This part rolls 52 mm along x on a vacuum stage's level slide and carries the next axis. Datum: guides' middle, z = 0 on the rails' upper faces.

- Inner rails, 75 long: backs at y = ±11, M3 screws at y = ±14.5, pitch 25.
- Fixed outer rails: y = ±20.7 to ±29, tops at z = 0. Their screws, at y = ±25.5, are reached from above.
- Nut block, 10 x 33, top at z = 5: centre x = -23, y = 53, two M3 at y = 40.5 and 65.5. It pushes 100 N.
- Spring strip, 16 wide: held by one M3 at x = 33.5, z = -5.7.
- Striker: face y = -34, M3 at x = ±10, z = 5.
- Next axis, on z = 10: M4 at x = -2.5 and 29.5, y = -22 and 30; 3 mm dowels at x = 22.5, same y. Alternatively a lift, on the same dowels: M3 at (-34.5, -30), (26.5, -30), (-13, 44.2), (5, 44.2).

120 a year.

The carriage has to hold two rails parallel and take a push 53 mm off their middle. I mill it from stainless steel 304, 78 x 103 x 15.7 mm over all with a plate of 78 x 68 x 10 mm, and grind the rail seats and the sides of a 22 mm wide rib, against which the rails' backs lie.

Outside the seats the underside is 0.5 mm higher, so that it clears the fixed rails. Two 6 mm holes at x = 3 pass their screws and the key; the carriage is run along to each screw in turn. This is done before the nut block is fitted: the screws at one end need 28 mm of run from the middle, and the stops that the block meets allow 26.

Only a 6 mm thick wing reaches out over the nut block. A keyway under it, 1 mm deep and 10.06 wide, takes the thrust on its flanks, so the two M3 screws only clamp. A pad at one end of the rib comes down to the spring strip.

Pockets in the top save mass. The middle one is 12.5 deep and leaves 2.5 mm of the rib below it. One carriage has the holes for both kinds of next axis.

The part in build123d (millimetres):

```python
"""Slide carriage."""

import math
from dataclasses import dataclass
from build123d import *

PITCH = {2: 0.4, 2.5: 0.45, 3: 0.5, 4: 0.7, 6: 1, 10: 1}  # M10 is fine
CLEARANCE = {2.5: 2.9, 3: 3.4, 4: 4.5}
COUNTERBORE = {2.5: 5, 3: 6, 4: 7.5}
FLUSH = 3.2  # counterbore that hides an M3 head
PRESS = 0.02  # a dowel's tight hole is reamed so much under size
WAYS = {"+X": (1, 0, 0), "-X": (-1, 0, 0), "+Y": (0, 1, 0), "-Y": (0, -1, 0), "+Z": (0, 0, 1), "-Z": (0, 0, -1)}
SIDES = (-1, 1)
DOWEL_D = 3
RAIL_H = 8
PAIR_W = 18
RAIL_L = 75
RAIL_PITCH = 25
RAIL_HOLE = 3.5
BASE_W = 68
CHANNEL = 29  # half width
SEAT_Z, RELIEF = 18, 0.5
SEAT_EDGE = CHANNEL - PAIR_W / 2
STACK_X = 26
STACK_Y = 16
STACK_DOWEL_Y = -9
WINDOW_R = 2.2
POCKET_R = 4.2
SLIDE_H = 36
CARRIAGE_L = 78
CARRIAGE_T = SLIDE_H - SEAT_Z - RAIL_H
RIB_W, RIB_H = 2 * (CHANNEL - PAIR_W), 5
WING_END, WING_Y, WING_T, WING_CUT = 12, 69, 6, 10
TOP_HOLE_X, TOP_HOLE_Y = 34.5, 30
TOP_POCKETS = [(0, 0, 56, 18, 12.5), (-21.5, -24.5, 16, 13, 7), (-18.5, 25, 22, 14, 7), (13.5, 25, 12, 14, 7)]  # x, y, length, width, depth
ACCESS_X = 3  # a hole over each outer rail passes its screws and their key
KEYWAY_DEEP, KEYWAY_PLAY = 1, 0.06  # the nut block's thrust goes into the flanks of a keyway under the wing
LEAF_T = 0.1
LEAVES = 4
STRIP_T = LEAVES * LEAF_T
STRIP_Z = 20.3
ANCHOR_X = 33.5
ANCHOR_T = 4.5
PAD_L = 11
AXIS_Y = 53
STRIKER_Z = 31
STRIKER_SCREW_X = 10
NUT_BLOCK_X = -23
NUT_BLOCK_T = 10
NUT_BLOCK_SCREW_Y = 12.5
MODULE = 0.4
PINION_N = 21
LIFT_WHEEL_N = 105
LIFT_CENTRES = MODULE * (PINION_N + LIFT_WHEEL_N) / 2
MOTOR_W = 35
LIFT_W = 70
FRONT_Y = -LIFT_CENTRES - MOTOR_W / 2
TONGUE_SCREW = (9, 35.5)
FOOT_SCREW = (TOP_HOLE_X - (CARRIAGE_L - LIFT_W) / 2, FRONT_Y + BASE_W / 2 - TOP_HOLE_Y)
INSIDE_R = 3.2  # what a 6 mm cutter leaves
SLIDE_AT = -1.5  # both carriages, from the middle of their travel
UPPER_X, UPPER_Y = 4, -12
LIFT_ON = ((LIFT_W - CARRIAGE_L) / 2, -BASE_W / 2 - FRONT_Y)  # the lift's origin on its carriage


@dataclass
class Holes:
    """Like holes that enter one face. tap: thread's depth; bore: (diameter, depth) of a counterbore; through: it comes out."""
    what: str
    face: str
    at: list
    d: float
    depth: float
    through: bool = True
    tap: float = 0
    ream: bool = False
    bore: tuple = None

    @property
    def core(self):
        return round(self.d - PITCH[self.d], 2) if self.tap else self.d


def tapped(what, face, at, size, depth, thread=None, through=None):
    return Holes(what, face, at, size, depth, thread is None if through is None else through, thread or depth)


def sunk(what, face, at, size, depth, sink=FLUSH):
    return Holes(what, face, at, CLEARANCE[size], depth, bore=(COUNTERBORE[size], sink))


def drill(groups):
    """Cuts the holes in the part that is being built."""
    for h in groups:
        with Locations(*[Plane(p, z_dir=WAYS[h.face]).location for p in h.at]):
            if h.bore:
                CounterBoreHole(h.d / 2, h.bore[0] / 2, h.bore[1], h.depth)
            else:
                Hole(h.core / 2, h.depth)
            if h.tap:
                Hole(h.d / 2, h.tap)


def block(x, y, z, mode=Mode.ADD):
    """A box between pairs of coordinates."""
    with Locations((sum(x) / 2, sum(y) / 2, sum(z) / 2)):
        Box(abs(x[1] - x[0]), abs(y[1] - y[0]), abs(z[1] - z[0]), mode=mode)


def pocket(mouth, length, width, depth, corner=POCKET_R):
    with BuildSketch(mouth) as outline:
        RectangleRounded(length, width, corner)
    extrude(outline.sketch, -depth, mode=Mode.SUBTRACT)


def both(half):
    return (-half, half)


def rail_holes(length):
    count = int(length // RAIL_PITCH)
    return [(k - (count - 1) / 2) * RAIL_PITCH for k in range(count)]


def corners_at(sketch, points):
    return [v for v in sketch.vertices() if any(math.dist((v.X, v.Y), p) < 0.01 for p in points)]


OUTER_Y, INNER_Y = CHANNEL - RAIL_HOLE, RIB_W / 2 + RAIL_HOLE
STACK_BOLTS = [(i * STACK_X, j * STACK_Y) for i in SIDES for j in SIDES]
STACK_DOWELS = [(i * STACK_X, STACK_DOWEL_Y) for i in SIDES]
CARRIAGE_Z = SEAT_Z + RAIL_H  # the carriage's origin lies on its rail seats
PAD_Z = STRIP_Z - CARRIAGE_Z
FOOT_SCREWS = [(i * x, y) for x, y in (FOOT_SCREW, TONGUE_SCREW) for i in SIDES]
ANCHOR_SINK = CARRIAGE_T - PAD_Z + STRIP_T + ANCHOR_T - 16  # for a screw 16 long
KEYWAY = (NUT_BLOCK_T + KEYWAY_PLAY, BASE_W / 2 + 0.3, WING_Y + 2 * WINDOW_R)  # width, from y, to y


def on_carriage(x, y):
    """Where a point of the upper base lies on the lower carriage."""
    return (-UPPER_Y - SLIDE_AT - y, UPPER_X + x)


CARRIAGE_DOWELS = [on_carriage(*p) for p in STACK_DOWELS]
CARRIAGE_HOLES = [
    tapped("rail screws", "-Z", [(x, j * INNER_Y, 0) for x in rail_holes(RAIL_L) for j in SIDES], 3, CARRIAGE_T),
    tapped("corner holes", "+Z", [(i * TOP_HOLE_X, j * TOP_HOLE_Y, CARRIAGE_T) for i in SIDES for j in SIDES] + [(LIFT_ON[0] + FOOT_SCREW[0], -TOP_HOLE_Y, CARRIAGE_T)], 3, CARRIAGE_T - RELIEF),
    tapped("foot screws in the wing", "+Z", [(LIFT_ON[0] + x, LIFT_ON[1] + y, CARRIAGE_T) for x, y in FOOT_SCREWS[2:]], 3, WING_T),
    tapped("stacking bolts", "+Z", [(*on_carriage(*p), CARRIAGE_T) for p in STACK_BOLTS], 4, CARRIAGE_T - RELIEF),
    Holes("dowels for the next axis", "-Z", [(*p, RELIEF) for p in CARRIAGE_DOWELS], DOWEL_D - PRESS, CARRIAGE_T - RELIEF, ream=True),
    Holes("access to the outer rails' screws", "+Z", [(ACCESS_X, j * OUTER_Y, CARRIAGE_T) for j in SIDES], COUNTERBORE[3], CARRIAGE_T - RELIEF),
    sunk("nut block screws", "+Z", [(NUT_BLOCK_X, AXIS_Y + j * NUT_BLOCK_SCREW_Y, CARRIAGE_T) for j in SIDES], 3, WING_T - KEYWAY_DEEP),
    sunk("spring screw", "+Z", [(ANCHOR_X, 0, CARRIAGE_T)], 3, CARRIAGE_T - PAD_Z, ANCHOR_SINK),
    tapped("striker screws", "-Y", [(i * STRIKER_SCREW_X, -BASE_W / 2, STRIKER_Z - CARRIAGE_Z) for i in SIDES], 3, 11, 9.5),
]

half, side = CARRIAGE_L / 2, BASE_W / 2
with BuildPart() as carriage:
    with BuildSketch() as plan:
        Polygon((-half, -side), (half, -side), (half, side), (WING_END, side), (WING_END, WING_Y - WING_CUT), (WING_END - WING_CUT, WING_Y),
                (WING_CUT - half, WING_Y), (-half, WING_Y - WING_CUT), align=None)
        fillet(corners_at(plan, [(WING_END, side)]), 2 * INSIDE_R)
    extrude(amount=CARRIAGE_T)
    block(both(half), (side, WING_Y), (0, CARRIAGE_T - WING_T), Mode.SUBTRACT)
    for j in SIDES:
        block(both(half), (j * SEAT_EDGE, j * side), (0, RELIEF), Mode.SUBTRACT)
    block(both(half), both(RIB_W / 2), (-RIB_H, 0))
    block((half - PAD_L, half), both(RIB_W / 2), (PAD_Z, -RIB_H))
    width, start, end = KEYWAY
    pocket(Plane((NUT_BLOCK_X, (start + end) / 2, CARRIAGE_T - WING_T + KEYWAY_DEEP)), width, end - start, KEYWAY_DEEP, WINDOW_R)
    for x, y, length, width, depth in TOP_POCKETS:
        pocket(Plane((x, y, CARRIAGE_T)), length, width, depth)
    drill(CARRIAGE_HOLES)

result = carriage.part
```
